Each of the two fingers of a robot's claw is built round a core, 40 a year, that joins the linkage to two hooked side plates, 5 mm thick, and a bonded rubber pad 44 long and 20 high. From the crank pin (5 mm, between two crank lugs 17.6 apart) the second link's 4 mm pin lies 14 inward and 27 ahead, and that link is 10 wide and 8 thick, centred between the lugs. The pad's back lies 21 inward, from 38 to 82 ahead. The opposite finger is the same assembly turned over, and its hooks must pass these; if one finger jams alone, closing peaks at 430 N on the middle of its pad, which puts up to 1.7 kN on the pins.

If the plates lay evenly about the linkage, the two fingers' hooks would collide. The core therefore reaches 19.5 mm to one side and 13 mm to the other. With one finger turned over and both centred, each 5 mm plate passes its neighbour with 1.5 mm to spare. Each finger can slide 0.3 mm either way along its crank pin, and two that slide opposite ways use up 0.6 mm, so 0.9 mm is left for play in the cranks. A 14 mm side would leave a gap of only 0.5 mm: the hooks could then overlap by 0.1 mm and meet edge on.

It is milled from 6061 and clear anodised. At the crank pin it is cut down to a 17 mm lug, 0.3 mm clear of each crank. The pin bears on 5 × 17 mm, so 1.7 kN is about 20 MPa.

An 8.4 mm slot takes the second link and gives it room to swing. The link's pin is pressed into the metal on both sides of the slot, so it is held at both ends.

Ahead of the link's slot the inner face is flat, and backs the whole pad. Behind it a window from the outside removes weight and leaves a 3 mm wall. Two M3 threads on each side hold the plates.

CAD program (CadQuery, mm):

```python
"""Finger core. From the crank pin: X outward, Y ahead. Its plates lie off centre, so that the two hooks pass each other."""

import cadquery as cq

LINK_OFFSET = (-14, 27)
LUG_Z = 8.5
CORE_UNDER = -13  # the hooks pass each other with 1.5 to spare
CORE_TOP = 19.5
FINGER_SCREWS = [(0, 23), (-8, 70)]
PITCH = {3: 0.5}
LEAD_IN = 0.5
SLIP = 0.03
PRESS = 0.02

OUTLINE = [(7, -7), (6, 36), (-2, 56), (-2, 76), (-8, 86), (-21, 86), (-21, 21), (-7, 8), (-7, -7)]
INSIDE_CORNERS = [(-2, 56), (-7, 8)]


def upright_at(points):
    """Picks the upright edges that stand on the given points."""
    return lambda e: (round(e.Center().x, 3), round(e.Center().y, 3)) in points


def block(x0, x1, y0, y1, z0, z1):
    return cq.Workplane("XY", origin=(x0, y0, z0)).box(x1 - x0, y1 - y0, z1 - z0, centered=False)


def tap_drill(m, length):
    """Blind threads, with the tap drill two pitches deeper. It points down from the origin."""
    core = m - PITCH[m]
    end = length + 2 * PITCH[m]
    return (
        cq.Workplane("XZ")
        .polyline([(0, 0), (m / 2, 0), (m / 2, -length), (core / 2, -length), (core / 2, -end), (0, -end - 0.18 * core)])
        .close()
        .revolve(360, (0, 0, 0), (0, 1, 0))
    )


def seat(body, point, d, face):
    """Bores that fit, with a lead-in."""
    return (
        body.copyWorkplane(cq.Workplane("XY", origin=(*point, face)))
        .pushPoints([(0, 0)])
        .cskHole(d, d + 2 * LEAD_IN, 90)
    )


core = (
    cq.Workplane("XY", origin=(0, 0, CORE_UNDER))
    .polyline(OUTLINE)
    .close()
    .extrude(CORE_TOP - CORE_UNDER)
)
core = core.edges("|Z").filter(upright_at(INSIDE_CORNERS)).fillet(7)
core = core.edges("|Z").filter(upright_at(OUTLINE)).fillet(4)

core = core.cut(block(-30, 30, -10, 14, LUG_Z, CORE_TOP))
core = core.cut(block(-30, 30, -10, 14, -CORE_TOP, -LUG_Z))
core = core.cut(block(-18, 10, 41, 64, CORE_UNDER + 4, CORE_TOP - 4).edges("|X").fillet(4.5))
core = core.cut(block(-21, -8, -10, 37, -4.2, 4.2).edges("|X").fillet(3.2))

core = seat(core, (0, 0), 5 + SLIP, LUG_Z)
core = seat(core, LINK_OFFSET, 4 - PRESS, CORE_TOP)

drill = tap_drill(3, 6)
for x, y in FINGER_SCREWS:
    core = core.cut(drill.translate((x, y, CORE_TOP)))
    core = core.cut(drill.mirror("XY").translate((x, y, CORE_UNDER)))

result = core
```
